Between a row of plastic modules and the metal plate at each end of its housing is a nominal 2.5 mm gap. Fill it with a piece that presses the row tight although the gap varies by 0.2 mm either way, with no more than 150 N.

Datum: the housing's centreline and outer back. Inside, the housing is 40 mm wide from 2 to 39.5 mm up. Its mouth is 37 mm wide above that, up to 45 mm, with a groove 41 mm wide from 41 to 43.8 mm. Screw ports of 2.4 mm radius stand at ±18.7, 22.5 mm up. Earth fittings up to 7.9 mm across pass at ±14.5, 6.5 mm up.

The next module has a rebate 36.5 mm wide, 1.3 mm high and 1.5 mm deep, starting 41 mm up. Bare live strips end 4.2 mm from the plate, within ±9 mm and above 11 mm. Flame class V0. 40,000 a year.

A flat PC V0 moulding, 2 mm thick, screens the live strips from the plate. The variable gap is taken up by two pips on its outer side, 0.7 mm across and 0.9 mm high as moulded. The piece is then 2.9 mm thick in a 2.5 mm gap, so the end plate crushes each pip to about 0.94 x 0.5 mm. At 60 MPa the pair presses with 2 x 0.69 x 60 = 83 N, and friction on the flattened faces adds about a fifth, which makes 99 N. A gap 0.2 mm narrower spreads each pip to 1.15 mm², 1.21 mm across and 0.3 mm high. That gives 2 x 1.15 x 60 = 138 N, and a friction of 0.3 adds 0.3 x 1.21 / (3 x 0.3) = 40%: about 193 N, 43 N over the limit.

The PC also hardens as it is crushed: at a third of its height it flows at about 120 MPa, so the excess is greater still. Thinner pips alone are no cure: at 0.5 mm across they would spread to 0.59 mm² and press with 2 x 0.59 x 120 x 1.29 = 183 N.

Before the piece is made, the pips must be thinned to 0.5 mm across and raised to 1.1 mm as moulded, and the plate under them thinned to 1.8 mm; the nominal gap then crushes them to 0.63 x 0.7 mm. In the narrow gap they are 0.5 mm high and spread to 0.43 mm². The PC then flows at about 100 MPa, and they press with 2 x 0.43 x 100 x 1.15 = 99 N. In the widest gap they still press with about 30 N.

The pips stand in line with a tongue on the other side, so the force goes straight into the modules' decks. The tongue is 36 mm wide, 1.2 mm thick and 1.5 mm long, and laps the first seam.

The outline follows the housing with 0.4 mm clearance, including a 40.2 mm flange in the groove, which rests on the groove's floor and has 0.3 mm above it. It is notched at the sides for the screw ports and at the lower corners for the earth fittings.

The part in CadQuery (millimetres):

```python
"""Insulator. Lies flat: y is the height above the housing's outer back, and z = 0 faces the modules.
The pips are drawn as the nominal gap crushes them, not as moulded."""

import cadquery as cq

WIDTH = 44
HEIGHT = 45
MOUTH = 37
WALL = 2
LEDGE = 1.5
PORT_X, PORT_Z = 18.7, HEIGHT / 2
PORT_R = 2.4
EARTH_X = 14.5
EARTH_Z = 6.5
STANDOFF_D = 7.1
END_L = 2.5
FACE_STEP = 1.5
SIDE_PLAY = 0.4
FLANGE_W = 40.2
DECK = 4
SKIN = 1.5
LAP = 1.5
LAP_W = 36
LAP_T = 1.2
PIP_X = 12
CRUSHED_PIP = (0.94, 0.5)
STANDING = (True, False, False)
pip = CRUSHED_PIP

thickness = END_L - CRUSHED_PIP[1]

earth_clearance = (
    cq.Workplane("XY")
    .pushPoints([(-WIDTH / 2, 0), (WIDTH / 2, 0)])
    .box(
        WIDTH - 2 * EARTH_X + STANDOFF_D + SKIN,
        2 * EARTH_Z + STANDOFF_D + SKIN,
        thickness,
        centered=(True, True, False),
    )
    .edges("|Z")
    .fillet(STANDOFF_D / 2)
)

insulator = (
    cq.Workplane("XY", origin=(0, WALL + SIDE_PLAY, 0))
    .box(MOUTH - 2 * SIDE_PLAY, HEIGHT - WALL - SIDE_PLAY, thickness, centered=STANDING)
    .union(
        cq.Workplane("XY", origin=(0, WALL + SIDE_PLAY, 0))
        .box(
            WIDTH - 2 * (WALL + SIDE_PLAY),
            HEIGHT - DECK - LEDGE - WALL - 2 * SIDE_PLAY,
            thickness,
            centered=STANDING,
        )
    )
    .union(
        cq.Workplane("XY", origin=(0, HEIGHT - DECK, 0))
        .box(FLANGE_W, DECK - FACE_STEP, thickness, centered=STANDING)
    )
    .cut(  # clears the screw ports
        cq.Workplane("XY")
        .pushPoints([(-WIDTH / 2, PORT_Z), (WIDTH / 2, PORT_Z)])
        .slot2D(WIDTH - 2 * PORT_X + 2 * (PORT_R + SIDE_PLAY), 2 * (PORT_R + SIDE_PLAY))
        .extrude(thickness)
    )
    .cut(earth_clearance)  # clears the earth points
    .union(  # tongue
        cq.Workplane("XY", origin=(0, HEIGHT - DECK, -LAP))
        .box(LAP_W, LAP_T, LAP, centered=STANDING)
    )
    .union(  # pips, drawn crushed: the end plate flattens them, and so clamps the row
        cq.Workplane("XY", origin=(0, HEIGHT - DECK + LAP_T / 2, thickness))
        .pushPoints([(-PIP_X, 0), (PIP_X, 0)])
        .circle(pip[0] / 2)
        .extrude(pip[1])
    )
)

result = insulator
```
